- 800,000 a year: passes the wheel drive along a straight row of equal gears.
- Sits on a fixed 2 mm steel pin, with a gear 17.6 mm away on each side. One neighbour is acetal; the other is another of these idlers.
- All gears in the row have module 0.8 and 22 teeth, without profile shift.
- Bosses round the pin leave 4.4 mm between their faces.
- Turns either way at up to 626 rpm. With the motor stalled it passes 0.048 N m.
- Greased and enclosed.

The row fixes the teeth, so what I choose is the body between them and the pin. The gear is 4 mm thick, which leaves 0.2 mm at each boss.

Stalled, each mesh carries 0.048/0.0088 = 5.5 N. In a straight row both forces push the same way, so the pin takes 11 N. Over 2 × 4 mm of bore that is 1.4 MPa, and moulded nylon in grease needs no bush. Nylon also suits the acetal neighbour; the nylon-to-nylon mesh relies on the grease.

Both faces are recessed by 1.2 mm. That leaves a 1.6 mm web, a 1.4 mm rim under the teeth and a 5.2 mm hub of full length, so the gear shrinks evenly and stays upright on its pin. The recesses are alike, and it works either way up. The bore is 2.15 mm.

The model, in FreeCAD:

```python
"""Side idler."""

import math
import FreeCAD as App
import Part
from FreeCAD import Vector

BACKLASH = 0.19
SIDE_GEAR = (0.8, 22, 0)


def polar(radius, angle):
    return Vector(radius * math.cos(math.radians(angle)), radius * math.sin(math.radians(angle)), 0)


SIDE_ROW = (24.8, 28.8)
PIN_D = 2


def led_hole(d, z0, z1, lead=0.3):
    """A hole from its mouth at z0 up to z1, with a lead-in chamfer."""
    r = d / 2
    mouth = Part.makeCone(r + lead, r, lead, Vector(0, 0, z0))
    return mouth.fuse(Part.makeCylinder(r, z1 - z0 - lead, Vector(0, 0, z0 + lead)))


def teeth(module, count, shift):
    """An involute spur gear of 20 degrees, with a tooth on +x."""
    pitch, pressure = module * count / 2, math.radians(20)
    base = pitch * math.cos(pressure)
    tip = pitch + module * (1 + shift - 0.1 * (shift > 0))
    root = pitch - module * (1.25 - shift)
    thick = module * (math.pi / 2 + 2 * shift * math.tan(pressure)) - BACKLASH / 2

    def involute(r):
        a = math.acos(min(base / r, 1))
        return math.tan(a) - a

    def half(r):
        return math.degrees(thick / (2 * pitch) + involute(pitch) - involute(r))

    flank, edges = (root, max(pitch + module * (shift - 0.2), base), tip), []
    for k in range(count):
        a = 360 * k / count
        rise, fall = ([polar(r, a + way * half(r)) for r in flank] for way in (-1, 1))
        edges += [
            Part.Arc(*rise).toShape(),
            Part.LineSegment(rise[2], fall[2]).toShape(),
            Part.Arc(*fall[::-1]).toShape(),
            Part.LineSegment(fall[0], polar(root, a + 360 / count - half(root))).toShape(),
        ]
    return Part.Face(Part.Wire(edges))


def gear(size, low, top, hub):
    """Teeth from low to top; the web between the hub and the rim is thinned from both faces."""
    module, count, shift = size
    wheel = teeth(*size).extrude(Vector(0, 0, top - low))
    wheel.translate(Vector(0, 0, low))
    rim = module * (count / 2 - 1.25 + shift) - 1.4
    depth = (top - low - 1.6) / 2
    for z, way in ((low, 1), (top, -1)):
        start, axis = Vector(0, 0, z), Vector(0, 0, way)
        recess = Part.makeCone(rim, rim - 0.2, depth, start, axis)
        recess = recess.cut(Part.makeCone(hub / 2, hub / 2 + 0.2, depth, start, axis))
        wheel = wheel.cut(recess)
    return wheel


wheel = gear(SIDE_GEAR, *SIDE_ROW, 5.2)
wheel = wheel.cut(led_hole(PIN_D + 0.15, *SIDE_ROW))

result = wheel
Part.show(result)
```
